We need the gear that turns the water-jet spindle. An equal gear on the oil motor drives it: module 2, 36 teeth, 72 mm away, 18 wide.

Datum: the face of the spindle's 34 mm collar. From there the seat is 28 mm in diameter and runs to 21, where the thrust bearing's inner ring begins. The driving gear spans 0 to 18. A key 8 x 7 x 18 is centred at 10.5 and stands 3 out of the shaft. The pocket round the gear is 80 across.

Torque is 25 N m, 30 at peak, at up to 1000 rpm. At standstill it's more: the motor's gear is pinned to lock the spindle while the nozzle bar is drawn to 90 N m, and your teeth and key hold that. Note that the water pushes the spindle outwards with 10.4 kN, and this goes from the collar through your part into the bearing. It runs in grease. It must come off for service. 25 a year.

The mating gear fixes the teeth: module 2, 36 of them, 76 mm over the tips, so 2 mm clear of the pocket. At 30 N m they carry 30/0.036 = 833 N over an 18 mm face, which is light. The nozzle bar's 90 N m make it 2500 N, or about 300 MPa at a tooth's root, which the hardened steel bears easily. The key then takes 90/0.014 = 6.4 kN on some 27 mm² of its straight side, or 240 MPa, which a C45 key bears too.

The thrust shapes the rest. The gear is also the spacer between collar and bearing, so a 42 mm hub carries on past the teeth to 21 mm. Less the keyway, the collar bears on about 240 mm², or 44 MPa.

The bore is 28.02, so the gear slides on over its key. The keyway is 3.3 deep and leaves 3.7 mm of hub over it. Its corners have 0.5 mm radii and the hub's foot has 1 mm, so they don't start cracks in the quench.

It is turned from 42CrMo4, hobbed on its bore, broached and hardened. The bore and the two end faces, which pass the thrust on and seat the bearing's ring, are ground last, since hardening moves them.

The model, in CadQuery:

```python
"""Spindle gear."""

import math
import cadquery as cq

GEAR_MODULE, GEAR_TEETH, GEAR_FACE, GEAR_BACKLASH, GEAR_OUT = 2, 36, 18, 0.12, 11
KEYWAY = {5: 2.3, 8: 3.3}
GEAR_SLIP = 0.02
KEYWAY_R, HUB_FILLET = 0.5, 1  # keep a gear from cracking in the quench
KEY_B = 8  # width
ROTOR_MOTOR_V = 926
GEAR_V = ROTOR_MOTOR_V + GEAR_OUT
GEAR_HUB_WALL = 7
GEAR_SEAT_D = 28
GEAR_SEAT_END = 958


def gear_section(module, teeth, backlash):
    """Involute teeth of 20 degrees, one of them on +x."""
    pitch, pressure = module * teeth / 2, math.radians(20)
    base, root, tip = pitch * math.cos(pressure), pitch - 1.25 * module, pitch + module
    involute = lambda a: math.tan(a) - a
    half = lambda r: math.pi / teeth / 2 - backlash / pitch / 2 + involute(pressure) - involute(math.acos(min(base / r, 1)))
    on = lambda r, a: (r * math.cos(a), r * math.sin(a))
    radii = [root + (tip - root) * k / 4 for k in range(5)]
    step = 2 * math.pi / teeth
    section = cq.Workplane("XY").moveTo(*on(root, -half(root)))
    for k in range(teeth):
        a = k * step
        section = (
            section
            .spline([on(r, a - half(r)) for r in radii[1:]], includeCurrent=True)
            .threePointArc(on(tip, a), on(tip, a + half(tip)))
            .spline([on(r, a + half(r)) for r in radii[-2::-1]], includeCurrent=True)
            .threePointArc(on(root, a + step / 2), on(root, a + step - half(root)))
        )
    return section.close()


teeth = GEAR_TEETH
bore = GEAR_SEAT_D + GEAR_SLIP
key = KEY_B
hub = GEAR_SEAT_END - GEAR_V

boss = cq.Workplane("XY").circle(bore / 2 + GEAR_HUB_WALL).extrude(hub)
keyway = (
    cq.Workplane("XY")
    .box(bore / 2 + KEYWAY[key], key, hub, centered=(False, True, False))
    .edges("|Z")
    .fillet(KEYWAY_R)
)

gear = (
    gear_section(GEAR_MODULE, teeth, GEAR_BACKLASH)
    .extrude(GEAR_FACE)
    .union(boss)
    .edges(cq.selectors.NearestToPointSelector((0, 0, GEAR_FACE)))
    .fillet(HUB_FILLET)
    .cut(cq.Workplane("XY").circle(bore / 2).extrude(hub))
    .cut(keyway)
)

result = gear
```
